This is the front end of an air tool that blows a tyre's bead onto its rim. Datum: the shoulder of the steel barrel base that carries it.

The base is 42 mm across up to the shoulder. Beyond it stands a spigot 37.7 mm across and 10 mm long, with a groove at its root 35.1 mm across and 3 mm wide. The air comes through a 32.3 mm bore, and the nozzle must not throttle it.

The mouth should be at least 120 mm from the shoulder. It enters the gap between rim and tyre, where it may be at most 25 mm thick. A steel locating lip, 31 mm wide, needs a flat place to sit behind the mouth.

Each blast starts at up to 1.0 MPa in the tank and tries to pull the nozzle off. It gets knocked and wet. 4,000 a year.

A round mouth big enough for the air is too thick for the gap, so the nozzle starts round and ends flat. I make it from one piece of S235 tube, 42 x 2 mm and 138 mm long, which runs flush with the base.

Flattening keeps the tube's girth, so width and thickness are tied together. At 52 x 22.1 mm outside, with 9.5 mm corners, the mouth is open by 8.2 cm², the same as the 32.3 mm bore. It also has a flat back 33 mm wide for the lip. The change of shape is spread over 60 mm, and the last 24 mm run straight.

The tube is sawn, pushed on round, and its foot is swaged into the base's groove. That holds it against the blast even before it is welded. Then the mouth is flattened over a mandrel, and the welded barrel is powder coated.

The model, in FreeCAD:

```python
"""Nozzle. One tube, pushed on round; then its foot is swaged into the base's groove and its mouth is flattened over a mandrel."""

import FreeCAD as App
import Part
from FreeCAD import Vector
from math import pi

TUBE_D, NOZZLE_L, MOUTH_W = 42, 138, 52
TUBE_WALL, MOUTH_R = 2, 9.5
TUCK, TUCK_L, FLARE_FROM, FLARE_TO = 1.3, 4.5, 54, 114
GROOVE_W = 3


def nozzle_size(z):
    """Width, thickness and corner radius at height z: the tube keeps its girth as it is flattened."""
    s = min(max((z - FLARE_FROM) / (FLARE_TO - FLARE_FROM), 0), 1)
    s = 0.005 + 0.995 * s * s * (3 - 2 * s)
    width, radius = TUBE_D + s * (MOUTH_W - TUBE_D), TUBE_D / 2 + s * (MOUTH_R - TUBE_D / 2)
    return width, pi * TUBE_D / 2 - width + (4 - pi) * radius, radius


def nozzle_section(z, under):
    """The outline at height z, drawn in by under."""
    width, thick, radius = nozzle_size(z)
    x, y = width / 2 - radius, thick / 2 - radius
    centres = [Vector(x, y, z), Vector(-x, y, z), Vector(-x, -y, z), Vector(x, -y, z)]
    arcs = [Part.makeCircle(radius - under, c, Vector(0, 0, 1), 90 * i, 90 * i + 90) for i, c in enumerate(centres)]
    edges = []
    for i, arc in enumerate(arcs):
        following = arcs[(i + 1) % 4]
        edges += [arc, Part.makeLine(arc.Vertexes[-1].Point, following.Vertexes[0].Point)]
    return Part.Wire(edges)


def nozzle_tube(stations):
    """The wall through stations of height and necking depth."""
    outer = Part.makeLoft([nozzle_section(z, depth) for z, depth in stations], True, False, False, 8)
    inner = Part.makeLoft([nozzle_section(z, depth + TUBE_WALL) for z, depth in stations], True, False, False, 8)
    return outer.cut(inner)


foot = nozzle_tube([(0, TUCK), (GROOVE_W, TUCK / 10), (TUCK_L, 0)])
body = nozzle_tube([(TUCK_L + (NOZZLE_L - TUCK_L) * i / 11, 0) for i in range(12)])

result = foot.fuse(body)
Part.show(result)
```
